- Supports the turning spindle of a cutting head and fixes it to the lifting slide.
- Datum: the spindle's axis at the holder's underside, with x forward and z up.
- The slide's flat face is at x = -68.
- The spindle is a 40 mm sleeve in two bearings of 40 x 52 x 7 mm. Their outer faces lie at z = 0 and z = 66.
- The knife's tip is at z = -52 and drags with up to 200 N in any direction.
- An M8 x 1 sensor must see the sleeve at z = 33, from the -y side.
- A 6 mm upright rod at x = -42, y = -20 steadies the knife motor above.
- A laser pointer's mount fills the space beyond y = -40.
- The holder must return to the same place after removal. 150 a year.

The drag acts below both bearings, so they need a wide span. Their centres are 59 mm apart, and the lower one takes 200 x 114.5/59 = 388 N.

I mill the holder from 6061 plate as one block, 66 mm wide and 66 mm high, running 101 mm from the slide to its front. The width leaves 7 mm of wall beside the 52 mm seats and stays clear of the pointer. Between the seats the bore is 48 mm, which gives each outer ring a 2 mm shoulder.

Four M5 threads in the back, 40 x 32 mm apart, hold it. A forward pull at the tip puts about 190 N on each lower screw. Two 4 mm pin holes, 50 mm apart, bring it back to place.

The sensor's thread goes straight through the side wall. The rod's hole is 12 mm deep and 6.05 mm wide, with room for retaining compound. The front corners are cut off by 8 mm.

CAD program (FreeCAD, mm):

```python
"""Tool holder."""

import FreeCAD as App
import Part
from FreeCAD import Vector

X, Y, Z = Vector(1, 0, 0), Vector(0, 1, 0), Vector(0, 0, 1)  # to the front, to the control side, up
ORIGIN = [Vector(0, 0, 0)]


def both(size):
    return (-size, size)


def grid(xs, ys, zs):
    """Every point of the given x, y and z values."""
    return [Vector(x, y, z) for x in xs for y in ys for z in zs]


PITCH = {3: 0.5, 4: 0.7, 5: 0.8, 6: 1, 8: 1.25, 10: 1.5, 12: 1.75, 24: 3}
LEAD_IN = 0.5
BEARINGS = {"6002": (15, 20.4, 32, 9), "6804": (20, 23.8, 32, 7), "698": (8, 11.5, 19, 6), "625": (5, 8.5, 16, 5), "3202": (15, 21, 35, 15.9),
            "6808": (40, 44.4, 52, 7), "7000": (10, 15.1, 26, 8)}  # bore, over the inner ring, outside, width
SEATS = {number: round(sizes[2] - 0.015, 3) for number, sizes in BEARINGS.items()}  # bored N7 in aluminium, still tight when warm
BLOCKS = {20: (30, 4.6, 44, 77.5, 36, 32, 5, 6), 15: (28, 4.3, 34, 61.4, 26, 26, 4, 5), 12: (13, 3, 27, 34.7, 15, 20, 3, 3.5)}
BEAM_W = 80
FACE_X = BEAM_W / 2
CARRIAGE_X = FACE_X + BLOCKS[15][0]
CARRIAGE_T = 15
CHEEK_X = CARRIAGE_X + CARRIAGE_T
CHEEK_L = 40
PIN_D = 4
PIN_L = 12
PLATE_X = CHEEK_X + CHEEK_L
PLATE_T = 12
PLATE_FACE = PLATE_X + PLATE_T
Z_SEAT_X = PLATE_FACE - 1
SLIDE_X = Z_SEAT_X + BLOCKS[12][0]
SLIDE_T = 10
SLIDE_FACE = SLIDE_X + SLIDE_T
TOOL_AT = Vector(225, 0, 78)
HOLDER_W, HOLDER_H, HOLDER_BACK = 66, 66, SLIDE_FACE - TOOL_AT.x
HOLDER_SCREWS, HOLDER_PINS = grid([HOLDER_BACK], both(20), (12, 44)), grid([HOLDER_BACK], both(25), [28])
INDEX_Z = 33
STAY_AT = Vector(-42, -20, HOLDER_H)
STAY_HOLE = 6.05


def prism(corners, reach):
    points = [Vector(x, y, 0) for x, y in corners]
    return Part.Face(Part.makePolygon(points + points[:1])).extrude(reach)


def holes(shape, d, points, way, depth):
    for p in points:
        shape = shape.cut(Part.makeCylinder(d / 2, depth, p, way))
    return shape


def tapped(shape, m, points, way, depth):
    """Blind threads, with the tap drill two pitches deeper."""
    shape = holes(shape, m, points, way, depth)
    return holes(shape, round(m - PITCH[m], 1), points, way, depth + 2 * PITCH[m])


def seat(shape, d, point, way, depth):
    shape = holes(shape, d, [point], way, depth)
    return shape.cut(Part.makeCone(d / 2 + LEAD_IN, d / 2, LEAD_IN, point, way))


half = HOLDER_W / 2
holder = prism([(HOLDER_BACK, -half), (half - 8, -half), (half, 8 - half), (half, half - 8), (half - 8, half), (HOLDER_BACK, half)], Z * HOLDER_H)
holder = holes(holder, 48, ORIGIN, Z, HOLDER_H)
holder = seat(holder, SEATS["6808"], Z * 0, Z, 7)  # 6808 bearings
holder = seat(holder, SEATS["6808"], Z * HOLDER_H, Z * -1, 7)
holder = tapped(holder, 5, HOLDER_SCREWS, X, 14)
holder = holes(holder, PIN_D, HOLDER_PINS, X, PIN_L / 2)
holder = holes(holder, STAY_HOLE, [STAY_AT], Z * -1, 12)  # with room for retaining compound
holder = holes(holder, 8, [Z * INDEX_Z], Y * -1, half)  # index sensor, M8 x 1

result = holder.removeSplitter()
Part.show(result)
```
